Up to three thermocouple wires, each up to 1.5 mm thick, hang in a glass bottle and need guiding to a set depth. The guide hangs from a steel port. Depths are below the port's floor, where a 3.8 mm wire passage opens.

- Port: plain 5.25 mm bore to 1.2 mm, M6 x 0.75 thread to 12.8 mm, plain 6.1 mm bore to 18.3 mm.
- The lower end must be settable from 65 to 215 mm by laboratory staff, without a workshop.
- Liquid stands no higher than 39 mm. If the seal above leaks a little, gas must escape rather than liquid.
- A snagged wire can pull with 20 N.
- It lies in the sample, through steam at 121 °C.
- Staff unscrew it by hand for cleaning.
- 2,000 a year.

Staff must set the length themselves, so the tube is PTFE: a knife cuts it, and it stands steam and the sample. It is cut from extruded stock, 6 mm outside and 3.8 mm inside. Three 1.5 mm wires need 2.155 × 1.5 = 3.2 mm. At 240 mm it leaves at least 25 mm to trim.

The upper end has an M6 x 0.75 thread, engaged from 3.5 to 12.8 mm. Under 20 N its 8.9 mm² root section sees 2.2 MPa. Above the thread, a plain pilot 5 mm across and 3 mm long passes the port's last threads and butts on the floor.

A 1.2 mm hole crosses the tube at 22 mm, 3.7 mm below the port and well above the liquid, so a small leak draws from the headspace. The bore's upper edge is chamfered 0.15 mm.

CAD program (CadQuery, mm):

```python
"""Guide tube."""

import cadquery as cq

FINE_EDGE = 0.15
TUBE_D, TUBE_BORE, TUBE_L = 6, 3.8, 240
PILOT_D, PILOT_L = 5, 3  # butts on the port's floor
VENT_D, VENT_Z = 1.2, -22  # opens the bore to the headspace, so that pressure lifts no liquid
TUBE_THREAD_FROM = -PILOT_L - (TUBE_D - PILOT_D) / 2

tube = (
    cq.Workplane("XZ")
    .polyline([
        (TUBE_BORE / 2 + FINE_EDGE, 0),
        (TUBE_BORE / 2, -FINE_EDGE),
        (TUBE_BORE / 2, -TUBE_L),
        (TUBE_D / 2, -TUBE_L),
        (TUBE_D / 2, TUBE_THREAD_FROM),
        (PILOT_D / 2, -PILOT_L),
        (PILOT_D / 2, 0),
    ])
    .close()
    .revolve(360, (0, 0, 0), (0, 1, 0))
)
vent = cq.Workplane("YZ", origin=(0, 0, VENT_Z)).circle(VENT_D / 2).extrude(TUBE_D, both=True)

result = tube.cut(vent)
```
